A desk lamp needs a little more weight in the middle of its base, low down and towards the back. This part is that weight and does nothing else.

It stands on a flat plastic floor. Take as datum the point on the floor midway between two screw holes, which lie 14 mm apart along the lamp. M4 screws come up through them and reach 6.4 mm above the floor. Other weights stand 13 mm to each side of the datum. Two thin wires cross overhead, so stay below 26 mm. Lengthwise there is room for 25 mm ahead of the datum and 22 mm behind it, but the wires come up from behind: 21 mm behind the datum they are only about 21 mm above the floor, so a block 25 mm high can reach only about 16 mm behind it.

It should weigh at least 0.13 kg and must not rattle when the lamp is knocked or carried. Indoor use. We need 100 a year.

At least 0.13 kg in a slot 26 mm wide and 26 mm high points to steel bar of a stock size. Square bar of 25 mm leaves 0.5 mm on each side and 1 mm under the wires' limit, with no face to machine.

A length of 32 mm gives 25 x 25 x 32 x 7.85 / 10⁶ = 0.157 kg, and leaves 9 mm from each screw's centre to the sawn end. It sits centred on the datum, with 9 mm to spare ahead. Behind, its upper edge only just clears the rising wires, so it can't be longer there, and the sawn ends are deburred lest they cut them.

Two M4 threads, 14 mm apart and 11 mm deep, take the screws from the floor. They pull the block down flat, so it can't rattle or turn. Mild steel is enough, as nothing loads it but its own weight. After sawing and tapping it is zinc plated against rust.

CAD program (CadQuery, mm):

```python
"""Middle ballast. The origin is the block's centre, 12.5 mm above the brief's datum; x runs to the rear, y up and z across the lamp."""

from math import radians, tan
import cadquery as cq

PITCH = {3: 0.5, 4: 0.7}  # ISO metric coarse threads
BASE_SCREW = 4
BASE_THREAD_DEPTH = 11
MIDDLE_BAR = 25
MIDDLE_LENGTH = 32
MIDDLE_SCREW_PITCH = 14


def tapped_hole(d, depth):
    """A blind thread above y = 0, with the tap drill's run-out and point."""
    core, drilled = (d - PITCH[d]) / 2, depth + 3 * PITCH[d]
    return (
        cq.Workplane("XY")
        .polyline([(0, 0), (d / 2, 0), (d / 2, depth), (core, depth), (core, drilled), (0, drilled + core / tan(radians(59)))])
        .close()
        .revolve(360, (0, 0, 0), (0, 1, 0))
    )


block = cq.Workplane("XY").box(MIDDLE_LENGTH, MIDDLE_BAR, MIDDLE_BAR)
hole = tapped_hole(BASE_SCREW, BASE_THREAD_DEPTH)
for way in (1, -1):
    block = block.cut(hole.translate((way * MIDDLE_SCREW_PITCH / 2, -MIDDLE_BAR / 2, 0)))

result = block
```
